- Job: the large gear between a robot's base motor and the hollow 35:1 reducer that turns the whole arm.
- Datum: the end face of the reducer's input sleeve. The sleeve has a Ø83.96 pilot standing 8 mm proud and six M6 threads, 16 deep, on a 102 mm circle.
- Pinion: 17 teeth, module 2.5, 20°, on an axis 155 mm away; its teeth cover -1 to 23 mm and are thinned by 0.1.
- A ball bearing, 70 × 90 × 10, lies at 12 to 22 mm. Its inner ring slides on a fixed tube; its outer ring must turn with the gear.
- Total backlash: 0.3 mm.
- Load: 280 N m peak (9,800 at the joint), both ways, at 610 rpm.
- Room: 190 mm radius, 42 mm from the datum. Runs in fluid grease.
- 300 a year.

A pinion of 17 teeth at 155 mm needs 2 × 155 / 2.5 - 17 = 107 teeth, so the tips reach Ø272.5. Peak tooth force is 280 / 0.134 = 2,090 N. On a 22 mm face that is 38 MPa over width times module, or about 85 with the tooth form counted. Wear matters more than strength, so I use 16MnCr5: turned, drilled, hobbed and case-hardened.

The flanks aren't ground. The wheel's teeth are thinned by 0.2 to take up quench distortion, and the reducer divides the resulting play by 35. Only the bores are ground: 84 mm for the pilot, and 89.98 over the last 10 mm, which grips the bearing's outer ring.

Six plain 6.6 mm holes take M6 screws into the sleeve. They leave 2.7 mm of metal to the bearing seat. The disc stays flat and 22 thick throughout, which keeps the turning simple.

CAD program (build123d, mm):

```python
"""A1 wheel."""

import math
from collections import namedtuple
from functools import cache
from build123d import *

PRESS = 0.02
CLEAR = {3: 3.2, 4: 4.5, 5: 5.5, 6: 6.6, 8: 9, 10: 11, 12: 13.5, 16: 17.5, 20: 22, 24: 25}
BEARINGS = {"6002": (15, 32, 9), "6906": (30, 47, 9), "6006": (30, 55, 13), "6909": (45, 68, 12), "16016": (80, 125, 14),
            "6804": (20, 32, 7), "6814": (70, 90, 10), "5008": (40, 68, 38), "6902": (15, 28, 7), "6908": (40, 62, 12), "6808": (40, 52, 7)}
Teeth = namedtuple("Teeth", "module count backlash")
A1_WHEEL = Teeth(2.5, 107, 0.2)
WHEEL_W, WHEEL_BORE, WHEEL_BOLT_R = 22, 84, 51
ORIGIN = Location()


def up(z):
    return Pos(0, 0, z)


def circle_of(at, radius, count, start=None):
    """Places on a bolt circle, straddling x unless a start is given."""
    start = 180 / count if start is None else start
    return [at * Rot(0, 0, start + 360 * k / count) * Pos(radius, 0, 0) for k in range(count)]


Drilling = namedtuple("Drilling", "places d depth thread thread_depth pitch reamed countersink", defaults=(0, 0, 0, False, 0))


def snug(d):
    """The radius of a bore that grips a ring, or of a shaft on which one slides."""
    return (d - PRESS) / 2


def cleared(places, thread, depth):
    return Drilling(places, CLEAR[thread], depth + 1)


def drill_size(hole):
    return round(hole.d - (0.5 if hole.d > 13 else 0.2), 1) if hole.reamed else hole.d


def turn(profile, at=ORIGIN, mode=Mode.ADD, rounds=None):
    """Revolves (radius, z) points about z of a place, or of each of a list of places. rounds: {point's number: radius}."""
    with BuildSketch() as section:
        Polygon(*profile, align=None)
        for k, radius in (rounds or {}).items():
            fillet(section.vertices().sort_by_distance((*profile[k], 0))[0], radius)
    solid = revolve(Plane.XZ * section.face(), Axis.Z, mode=Mode.PRIVATE).solid()
    if mode != Mode.PRIVATE:
        with Locations(at):
            add(solid, mode=mode)
    return solid


def pad(outline, at, height, taper=0, mode=Mode.ADD):
    """Extrudes an outline along z of a place, or of each of a list of places."""
    solid = extrude(outline, height, dir=(0, 0, 1), taper=taper, mode=Mode.PRIVATE)
    with Locations(at):
        add(solid, mode=mode)


def drill(*drillings):
    tools = []
    for hole in drillings:
        r = drill_size(hole) / 2
        wide, deep = (hole.d / 2, hole.depth) if hole.reamed else (hole.thread / 2, hole.thread_depth)
        mouth = [(r, -deep), (wide, -deep), (wide, 0)] if wide else [(r, 0)]
        if hole.countersink:
            mouth = [(r, r - hole.countersink / 2), (hole.countersink / 2, 0)]
        tool = turn([(0, -hole.depth - 0.6 * r), (r, -hole.depth), *mouth, (0, 0)], mode=Mode.PRIVATE)
        tools += [at * tool for at in hole.places]
    if tools:
        add(tools, mode=Mode.SUBTRACT)


def polar(radius, angle):
    return radius * math.cos(angle), radius * math.sin(angle)


def half_tooth(module, count, backlash, radius):
    """Half the angle that an involute tooth of 20 degrees takes at a radius."""
    pitch_r, pressure = module * count / 2, math.radians(20)
    roll = math.acos(min(1, pitch_r * math.cos(pressure) / radius))
    return (math.pi * module / 2 - backlash) / (2 * pitch_r) + math.tan(pressure) - pressure - math.tan(roll) + roll


def tip_r(teeth):
    return teeth.module * (teeth.count / 2 + 1)


def root_r(teeth):
    return teeth.module * (teeth.count / 2 - 1.25)


@cache
def tooth_gaps(teeth):
    """The ring that a hob takes out of a blank. A tooth stands on x."""
    pitch_r, step = teeth.module * teeth.count / 2, 2 * math.pi / teeth.count
    root, over = root_r(teeth), tip_r(teeth) + 0.1 * teeth.module
    low = max(root, pitch_r * math.cos(math.radians(20)))
    edges = []
    for k in range(teeth.count):
        def spot(radius, side, tooth=k):
            return polar(radius, tooth * step + side * half_tooth(*teeth, radius))
        for side in (-1, 1):
            edges.append(Edge.make_three_point_arc(*(spot(r, side) for r in (low, pitch_r, over))))
            if low > root:
                edges.append(Edge.make_line(spot(root, side), spot(low, side)))
        edges += [Edge.make_line(spot(over, -1), spot(over, 1)), Edge.make_line(spot(root, 1), spot(root, -1, k + 1))]
    return Face(Wire.make_circle(over + 1), [Wire.combine(edges)[0]])


def hob(teeth, z0, z1):
    pad(tooth_gaps(teeth), up(z0), z1 - z0, mode=Mode.SUBTRACT)


Blank = namedtuple("Blank", "outside inside", defaults=((),))


def stepped(z, *steps, edge=0.5):
    """An outline of (radius, up to z) steps from z, chamfered at both ends; a negative edge opens a bore's mouths."""
    points = []
    for radius, to in steps:
        points, z = [*points, (radius, z), (radius, to)], to
    (r0, z0), (r1, z1) = points[0], points[-1]
    return [(r0 - edge, z0), (r0, z0 + abs(edge)), *points[1:-1], (r1, z1 - abs(edge)), (r1 - edge, z1)]


def bored(z, *steps):
    return stepped(z, *steps, edge=-0.6)


def turn_blank(blank):
    turn([*blank.outside, *(blank.inside[::-1] or [(0, blank.outside[-1][1]), (0, blank.outside[0][1])])])


WHEEL_HOLES = [cleared(circle_of(up(WHEEL_W), WHEEL_BOLT_R, 6), 6, WHEEL_W)]


def main_wheel_blank(teeth):
    return Blank(stepped(0, (tip_r(teeth), WHEEL_W)), bored(0, (WHEEL_BORE / 2, WHEEL_W - BEARINGS["6814"][2]), (snug(BEARINGS["6814"][1]), WHEEL_W)))


teeth = A1_WHEEL

with BuildPart() as wheel:
    turn_blank(main_wheel_blank(teeth))
    drill(*WHEEL_HOLES)
    hob(teeth, 0, WHEEL_W)

result = wheel.part
```
